Holds the light source and receiver of a tachometer in line behind its nose. The meter reads reflective tape 60 to 400 mm away.

- Datum: the rear face of the nose ring, z = 0, on the nose's axis; inward is negative; mm. The nose ends at z = 10.3.
- Laser module: 8 across, 11 long, axis at x = -5, front at z = -1.2.
- Lens: 7 across, 2.2 high, 10 focal length, axis at x = 3.7; it must not stand past z = 0.
- Phototransistor: 3 across, domed, 4.2 high above a 3.8 collar, wired from behind.
- Nose ring: bore 18.45 at its rear; flange 27 x 22 with round ends.
- The case's ribs have their faces at z = -2.15 and take cement.
- A circuit board's edge lies at z = -13.6.
- No laser light may reach the receiver directly.
- 20,000 a year.

Laser and lens are 8.7 mm apart, so the tape's image shifts by about 10 × 8.7 / distance from the lens: 1.2 mm at the near end and 0.2 mm at the far end. The phototransistor's hole is therefore 0.8 mm off the lens's axis, on the side away from the laser.

The holder is one black ABS moulding, 12 mm deep, with two tubes side by side. The plastic between their bores is about 1 mm thick at its thinnest and blocks direct light. The laser's bore is cored from behind and ends at a stop with a 3.5 mm aperture. The receiver's bore is cored from the front, with a shoulder for the lens at z = -2.3, so the lens ends 0.1 mm inside the front face.

Bonded seats are 0.2 mm larger than their parts, which leaves room for glue and a little alignment.

A 2 mm flange matches the nose ring's and fits in front of the case's ribs. An 0.8 mm lip, 18.3 mm across, centres the holder in the ring.

CAD program (CadQuery, mm):

```python
"""Optics holder, drawn from its rear face: z = 0 here is z = -12 in the brief.

RING_Z, HOLDER_Z and LASER_Z are heights above the tail of the case.
"""

from math import radians, tan
import cadquery as cq

RIB = 1.2
BOND = 0.2
RIB_DRAFT = 0.6
THREAD = 18
THREAD_PLAY = 0.3
RING_Z = 150
NOSE_FLANGE, FLANGE_T, HOLDER_Z, LIP_H = (27, 22), 2, 138, 0.8
LASER, LASER_X, LASER_Z, APERTURE = (8, 11), -5, 148.8, 3.5
LENS_D, LENS_X, LENS_SEAT, SENSOR_D = 7, 3.7, 9.7, 3
SENSOR_X = LENS_X + 0.8  # off the lens's axis, away from the laser, so that it sees the spot on near targets too
HOLDER_TUBES = [(LASER_X, LASER[0] + 2 * RIB), (LENS_X, LENS_D + 1.6)]


def posts(spots, d, start, end):
    """Round bosses or cores, d across at their start, that widen by their draft toward their end."""
    length = abs(end - start)
    pin = cq.Solid.makeCone(
        d / 2, d / 2 + length * tan(radians(RIB_DRAFT)), length, dir=cq.Vector(0, 0, end - start)
    )
    return cq.Workplane("XY", origin=(0, 0, start)).pushPoints(spots).eachpoint(pin, True)


height, lip = RING_Z - HOLDER_Z, THREAD + THREAD_PLAY
web = cq.Workplane("XY").rect(LENS_X - LASER_X, LENS_D).extrude(height - FLANGE_T, taper=-RIB_DRAFT)
holder = (
    cq.Workplane("XY", origin=(0, 0, height))
    .slot2D(*NOSE_FLANGE)
    .extrude(-FLANGE_T)
    .union(web)
)
for x, d in HOLDER_TUBES:
    holder = holder.union(posts([(x, 0)], d, 0, height - FLANGE_T))

holder = (
    holder
    .cut(posts([(LASER_X, 0)], LASER[0] + BOND, LASER_Z - HOLDER_Z, 0))
    .cut(posts([(LENS_X, 0)], LENS_D - 1.4, 1.5, height))
    .pushPoints([(LENS_X, 0)])
    .hole(LENS_D + BOND, height - LENS_SEAT)
    .pushPoints([(SENSOR_X, 0)])
    .hole(SENSOR_D + BOND)
    .pushPoints([(LASER_X, 0)])
    .hole(APERTURE)
)

lip_ring = (
    cq.Workplane("XY", origin=(0, 0, height))
    .circle(lip / 2)
    .circle(lip / 2 - RIB)
    .extrude(LIP_H)
)
holder = holder.union(lip_ring)  # centres it in the nose ring

result = holder
```
